This piece of a drone's right wing is 171 long. It carries the inner part of the aileron and the servo that moves it.

Datum: spar axis at the inner end.
- Spar 21.9 diameter, right through.
- Chord 271 inside and 238 outside, noses 91 and 68 ahead and 14 below, 15% thick, camber 7.6 and 7.8%, set 2.9 and 2.8° nose up. Panels are glued to both ends and must keep the same twist. The inner one has a peg, 5 in diameter and 3.5 long, 10 behind its nose; the outer one has a 5.3 hole in the same place for such a peg.
- The aileron turns on a 2 mm pin about 90 aft, close under the upper skin, through ±20°. Its knuckles leave gaps for supports 31 and 151 out.
- The servo, 30 x 10 x 33, hangs on a 71 x 41 sheet cover that must lie flush underneath. Its shaft is 111 out and 50 ahead of the pin. Its lead comes in through the inner end, about 63 aft, with enough slack to be unplugged outside.
- The pushrod pulls up to 50 N.
- The servo must be replaceable. Two of these a year.

A 50 N pushrod pull in a thin wing skin is the real load here, so the servo's surroundings get the material. In sintered PA12 I can leave a 5 mm thick frame round the pocket while the skin stays at 0.8.

The cover sits in a recess in that frame and is held by three tapping screws in 1.75 holes. The servo hangs on the cover, so both come out together, through a 54 x 37 window that also passes the plug. The cover's flat seat tips 1° from the hinge pin along the span, inner end down, because the skin tapers: on a seat parallel to the pin the cover would lie up to 1.6 deep at its inner end. Tipped, it stands nowhere proud and lies less than 0.5 deep; the pushrod's rod ends take that 1°.

The panel ends in a wall 4.2 ahead of the hinge pin, which leaves room for the aileron's round nose. Two knuckles, each 8 wide, reach back from the wall with 2.15 bores.

The spar runs in a 22.2 sleeve on a full-depth web. A half rib supports the nose midway. A hole at the inner end and a peg at the outer, both near the nose, set the twist during gluing.

The model, in build123d:

```python
"""Right outer panel, built as the left one and mirrored at the end.

x runs along the span, y aft, z up. The origin lies on the aircraft's centre plane: in the finished part the brief's datum is at x = -709, y = 100, z = 0.
"""

import math
from collections import namedtuple
from functools import cache
from build123d import *

SKIN = 0.8
RIB = 1.0
EDGE = 1.2  # blunt trailing edges
BOND = 0.3  # glue gap round a tube, on the diameter
ROOT, KINK, TIP = 185, 705, 1195
ROOT_FOIL = (-22, -12, 326, 0.15, 0.072, 2.4)
KINK_FOIL = (8, -14, 272, 0.15, 0.076, 2.9)
TIP_FOIL = (74, -14, 178, 0.15, 0.085, 2.4)
KINK_END = 709
OUTER_END = 880
SPAR_Y = 100
JOINER_D = 21.9
REAR_Y = 223
NOSE_RIB = 795
RIB_WINDOW_END = 172
SEAM_PEG_BACK = 10
POWDER_D = 6
PEG_D = 5
PEG_L = 3.5
TAIL_SPAN = 434
TAIL_THICK = 0.10
TAIL_ROOT, TAIL_TIP = (1082, 412, 1412), (1262, 164, 1346)
KNUCKLE, HINGE_PIN, HINGE_GAP, LUG_W = 3.5, 2, 0.7, 8
AILERON_HINGE, AILERON_FROM = 0.67, KINK_END + 2
SERVO_AHEAD = 50
SEAT_TIP = 1  # degrees from the hinge pin, inner end down: the servo's seat follows the tapering underside
COVER_X, COVER_Y, COVER_T = (-57, 14), (-26, 15), 0.91
SERVO_WINDOW = ((-48.5, 5.5), (-24, 13))
FRAME_T = 5
COVER_SCREWS = ((-53, -10), (10, -20), (10, 10))
ADD = Mode.ADD
CUT = Mode.SUBTRACT
BASE = (Align.CENTER, Align.CENTER, Align.MIN)
FAR = 2000
SIDES = (1, -1)


def tan(a):
    return math.tan(math.radians(a))


def around(middle, size):
    return middle - size / 2, middle + size / 2


def block(xs, ys, zs, mode=ADD, frame=Plane.XY):
    """A box between two values on each axis."""
    with Locations(frame.location * Pos(sum(xs) / 2, sum(ys) / 2, sum(zs) / 2)):
        Box(*(abs(b - a) for a, b in (xs, ys, zs)), mode=mode)


def rod(a, b, d, mode=ADD, frame=Plane.XY):
    """A boss or a bore from one point to another."""
    a, b = (frame.from_local_coords(Vector(p)) for p in (a, b))
    with Locations(Plane(a, z_dir=b - a).location):
        Cylinder(d / 2, (b - a).length, align=BASE, mode=mode)


def lead_in(mouth, inward, d, size=0.5, frame=Plane.XY):
    """A 45 degree chamfer at the mouth of a bore."""
    a = frame.from_local_coords(Vector(mouth))
    with Locations(Plane(a, z_dir=frame.from_local_coords(Vector(mouth) + Vector(inward)) - a).location):
        Cone(d / 2 + size, d / 2 - 0.1, size + 0.1, align=BASE, mode=CUT)


def outline(plane, *runs):
    """A face from runs of points: two make a line, three an arc, more a spline. Lines close the gaps between them."""
    runs = [[plane.from_local_coords(Vector(p)) for p in run] for run in runs]
    edges = []
    for run, after in zip(runs, runs[1:] + runs[:1]):
        if len(run) == 2:
            edges.append(Edge.make_line(*run))
        elif len(run) == 3:
            edges.append(Edge.make_three_point_arc(*run))
        elif len(run) > 3:
            edges.append(Edge.make_spline(run, parameters=list(range(len(run)))))
        if (after[0] - run[-1]).length > 1e-6:
            edges.append(Edge.make_line(run[-1], after[0]))
    return Face(Wire(edges))


def corners(plane, points, radius=0):
    face = outline(plane, *[[p] for p in points])
    return face.fillet_2d(radius, face.vertices()) if radius else face


def at_x(x):
    return Plane.YZ.offset(x)


def foil(nose_y, nose_z, chord, thick, camber=0, incidence=0, share=1):
    """NACA four-digit thickness on a parabolic camber line, over that share of its chord."""
    def point(u):
        s = share * u * u
        half = 5 * thick * chord * (0.2969 * math.sqrt(s) - 0.126 * s - 0.3516 * s**2 + 0.2843 * s**3 - 0.1036 * s**4) + s * EDGE / 2
        return Vector(nose_y + chord * s, nose_z + chord * s * (4 * camber * (1 - s) - tan(incidence)) + math.copysign(half, u))
    return point


def blend(a, b, share):
    return lambda u: a(u) * (1 - share) + b(u) * share


def inset(profile, u, wall):
    along = (profile(u + 1e-4) - profile(u - 1e-4)).normalized()
    return profile(u) + Vector(along.Y, -along.X) * wall


def skin_at(profile, y, side, wall=0):
    """The point at y on the upper (1) or lower (-1) side."""
    return inset(profile, side * math.sqrt((y - profile(0).X) / (profile(1).X - profile(0).X)), wall)


def section(plane, profile, wall=0, end=None, steps=14):
    end = end or (0.98 if wall else 1)
    return outline(plane, [inset(profile, end * k / steps, wall) for k in range(steps, -steps - 1, -1)])


def wing(x):
    if x <= KINK:
        return blend(foil(*ROOT_FOIL), foil(*KINK_FOIL), (x - ROOT) / (KINK - ROOT))
    return blend(foil(*KINK_FOIL), foil(*TIP_FOIL), (x - KINK) / (TIP - KINK))


def hinge_share(row):
    return (row[2] - row[0]) / row[1]


def tail(x):
    """The fixed part of a tail panel, up to the hinge."""
    return blend(*(foil(row[0], 0, row[1], TAIL_THICK, share=hinge_share(row)) for row in (TAIL_ROOT, TAIL_TIP)), x / TAIL_SPAN)


Flap = namedtuple("Flap", "start end first last profiles hinge_u bevel lugs horn seam panel")
AILERON = Flap(KINK, TIP, AILERON_FROM, TIP - 1.5, (wing(KINK), wing(TIP)), (math.sqrt(AILERON_HINGE),) * 2, 23, (35, 155, 305, 460), 115, 950, wing)


@cache
def hinge_frame(flap):
    """x runs along the hinge pin, which lies just under the upper skin."""
    a, b = (at_x(x).from_local_coords(inset(p, u, KNUCKLE)) for x, p, u in zip((flap.start, flap.end), flap.profiles, flap.hinge_u))
    return Plane(a, x_dir=b - a, z_dir=(b - a).cross(Vector(0, 1, 0)))


def seat(panel, centre, along, xs, ys, depth, up=None):
    """A flat seat sunk into a panel's underside, so that a cover of that depth lies nowhere proud."""
    def under(p):
        return at_x(p.X).from_local_coords(skin_at(panel(p.X), p.Y, -1))
    aft = Vector(0, 0, 1).cross(along).normalized()
    up = up or along.cross(under(centre + aft * ys[1]) - under(centre + aft * ys[0])).normalized()
    rise = max((under(centre + along * x + aft * y) - centre).dot(up) for x in xs for y in (*ys, sum(ys) / 2))
    return Plane(centre + up * (rise + depth), x_dir=along, z_dir=up)


@cache
def servo_seat(flap):
    """Its origin lies under the servo's shaft, in the plane of the case's top. In a tail panel, which is not built here, it would lie level with the hinge's frame."""
    frame = hinge_frame(flap)
    spot = frame.from_local_coords((flap.horn, -SERVO_AHEAD, -20))
    along = frame.x_dir if flap.panel is tail else frame.x_dir.rotate(Axis((0, 0, 0), frame.y_dir), -SEAT_TIP)
    return seat(flap.panel, spot, along, COVER_X, COVER_Y, COVER_T + 0.1, frame.z_dir if flap.panel is tail else None)


def wing_body(x0, x1, wall=0):
    loft([section(at_x(x), wing(x), wall) for x in (x0, *[KINK] * (x0 < KINK < x1), x1)], ruled=True)


def web(y, xs=(-FAR, FAR), sleeve=0, sleeve_to=FAR, wall=SKIN, z=0):
    """Leaves a shear web standing in a panel's room, with a sleeve for a spar."""
    block(xs, around(y, wall), (-80, 80), CUT)
    if sleeve:
        rod((xs[0], y, z), (min(xs[1], sleeve_to), y, z), sleeve + BOND + 2 * wall, CUT)


def spar_bore(y, d, x0, x1, blind=False, z=0):
    rod((x0 - 1, y, z), (x1 + (0 if blind else 1), y, z), d + BOND, CUT)
    lead_in((x0, y, z), (1, 0, 0), d + BOND, 0.4)


def rib_windows(x, profile, spans, margin=4, depth=RIB + 0.5):
    """Ways for cables and powder through the rib at x."""
    faces = [corners(at_x(x), [skin_at(profile, y, side, margin) for side, ys in ((1, (a, (a + b) / 2, b)), (-1, (b, a))) for y in ys], 2.5) for a, b in spans]
    extrude(faces, depth, both=True, mode=CUT)


def on_camber(x, y):
    return Vector(x, y, sum(skin_at(wing(x), y, side).Y for side in SIDES) / 2)


def wing_windows(x, thick=RIB, solid=()):
    """A way into each cell of the wing. solid: a stretch of the rib that carries something."""
    nose, reach = wing(x)(0).X, Vector(thick + 0.5, 0, 0)
    ys = [*(nose + 18, SPAR_Y - 18) * (nose < 50), SPAR_Y + 18, *solid, REAR_Y - 14 if x < KINK else RIB_WINDOW_END]
    rib_windows(x, wing(x), list(zip(ys[::2], ys[1::2])), depth=reach.X)
    for y in [(nose + SPAR_Y) / 2] * (nose >= 50) + [REAR_Y + 15] * (x < KINK):
        rod(on_camber(x, y) - reach, on_camber(x, y) + reach, POWDER_D, CUT)


def seam_peg(x, mode):
    """With the spar it sets the twist of the next panel. ADD: the peg; CUT: its hole."""
    foot = on_camber(x, wing(x)(0).X + SEAM_PEG_BACK)
    with Locations(Plane(foot, z_dir=(1, 0, 0)).location):
        Cylinder((PEG_D + BOND * (mode == CUT)) / 2, PEG_L - 1, align=BASE, mode=mode)
        if mode == ADD:
            with Locations((0, 0, PEG_L - 1)):
                Cone(PEG_D / 2, PEG_D / 2 - 1, 1, align=BASE)


def hinge_wall(flap, wall=0):
    block((-100, FAR), (-KNUCKLE - HINGE_GAP - wall, 200), (-80, 80), CUT, hinge_frame(flap))


def hinge_lugs(flap, lugs):
    frame = hinge_frame(flap)
    for x in lugs:
        back = -KNUCKLE - HINGE_GAP - RIB / 2
        extrude(outline(Plane(frame.from_local_coords((x, 0, 0)), x_dir=frame.y_dir, z_dir=frame.x_dir), [(back, 2.9)], [(0, 3), (3, 0), (2, -2.2)], [(back, -8)]), LUG_W / 2, both=True)
        rod((x - LUG_W, 0, 0), (x + LUG_W, 0, 0), HINGE_PIN + 0.15, CUT, frame)


def servo_frame(flap):
    """Leaves the frame of a servo pocket standing in a panel's room."""
    block((COVER_X[0] - 1.5, COVER_X[1] + 1.5), (COVER_Y[0] - 1.5, COVER_Y[1] + 1.5), (-10, FRAME_T), CUT, servo_seat(flap))


def servo_pocket(flap):
    frame = servo_seat(flap)
    block((COVER_X[0] - 0.3, COVER_X[1] + 0.3), (COVER_Y[0] - 0.3, COVER_Y[1] + 0.3), (-8, 0), CUT, frame)
    block(*SERVO_WINDOW, (-1, FRAME_T + 1), CUT, frame)
    for x, y in COVER_SCREWS:
        rod((x, y, -1), (x, y, 6), 1.75, CUT, frame)


@cache
def make_left_outer_panel():
    with BuildPart() as room:
        wing_body(KINK_END + RIB, OUTER_END - RIB, SKIN)
        web(SPAR_Y, sleeve=JOINER_D)
        hinge_wall(AILERON, RIB)
        servo_frame(AILERON)
        block(around(NOSE_RIB, RIB), (-FAR, SPAR_Y), (-80, 80), CUT)
    with BuildPart() as panel:
        wing_body(KINK_END, OUTER_END)
        add(room.part, mode=CUT)
        hinge_wall(AILERON)
        spar_bore(SPAR_Y, JOINER_D, KINK_END, OUTER_END)
        wing_windows(KINK_END)
        rib_windows(NOSE_RIB, wing(NOSE_RIB), [(wing(NOSE_RIB)(0).X + 18, SPAR_Y - 18)])
        wing_windows(OUTER_END)
        seam_peg(KINK_END, CUT)
        seam_peg(OUTER_END, ADD)
        hinge_lugs(AILERON, AILERON.lugs[:2])
        servo_pocket(AILERON)
    return panel.part


part = make_left_outer_panel()

with BuildPart() as other:
    add(mirror(part, Plane.YZ, mode=Mode.PRIVATE))

result = other.part
```
